Behind each upper corner of a touch screen's bezel, an indoor warehouse robot needs a firm point, so that a finger doesn't push the bezel in. Take the axis of the bezel's 3.9 mm tapping screw as origin: the screw passes through this part into the end of a 7.6 mm boss. Above is a 5 mm steel frame rail, whose underside is 14 mm above the screw and starts 7 mm outboard of it; its edge is flush with the boss's end. Under the rail stands an upright plate of the frame, which also starts 7 mm outboard, 11 mm further in than the boss's end. Inboard, the back of the screen's recess slopes past, 12 mm away at 8 mm below the screw and 7 mm away at the rail's height. A press of 50 N along the screw may fall on one corner alone. With two per robot, 600 are needed a year.

The rail doesn't pass over the screw, so the part has to reach up and outward. A flat 5 mm plate of mild steel does that without a bend, and welds straight to the rail, from the bezel's side, as the upright leaves only 6 mm behind it. Being flat, it serves either corner when turned over.

Its foot extends 8 mm to each side of the screw and 8 mm below. From there the outer edge slants out to 24 mm, which puts 17 mm of the top edge under the rail. The inner edge leans outward as it rises, like the recess beside it, and keeps about 3 mm clear at the top.

The press bends the plate across its thickness: 50 N × 14 mm over a section of 17 × 5 mm is 10 MPa, so the weld is hardly loaded. The 4.5 mm hole gives the screw 0.3 mm of play all round to meet its boss.

The model, in FreeCAD:

```python
"""Bezel lug. Y runs outboard from the robot's middle and Z up from the floor, so the screw's axis is at Y 91, Z 190; X = 0 is halfway through the plate."""

import FreeCAD as App
import Part
from FreeCAD import Vector

SIDES = (-1, 1)  # left, right; also front, rear
COVER_TOP = 209
BEZEL_SCREWS = [(s * 91, 190) for s in SIDES]
PLATE_T = 5
RAIL_Z = COVER_TOP - PLATE_T
CLEAR = {3: 3.4, 4: 4.5, 5: 5.5, 6: 6.6, 8: 9, 12: 13.5}  # clearance holes


def make_bezel_lug():  # hangs under a top rail, beside the screen's recess, and takes a touch on the screen
    y, z = BEZEL_SCREWS[1]
    x = -PLATE_T / 2
    points = [(y - 8, z - 8), (y + 8, z - 8), (y + 24, RAIL_Z - 6), (y + 24, RAIL_Z), (y - 4, RAIL_Z)]
    outline = Part.makePolygon([Vector(x, *p) for p in points + points[:1]])
    lug = Part.Face(outline).extrude(Vector(PLATE_T, 0, 0))
    hole = Part.makeCylinder(CLEAR[4] / 2, PLATE_T + 2, Vector(x - 1, y, z), Vector(1, 0, 0))
    return lug.cut(hole)


result = make_bezel_lug()
Part.show(result)
```
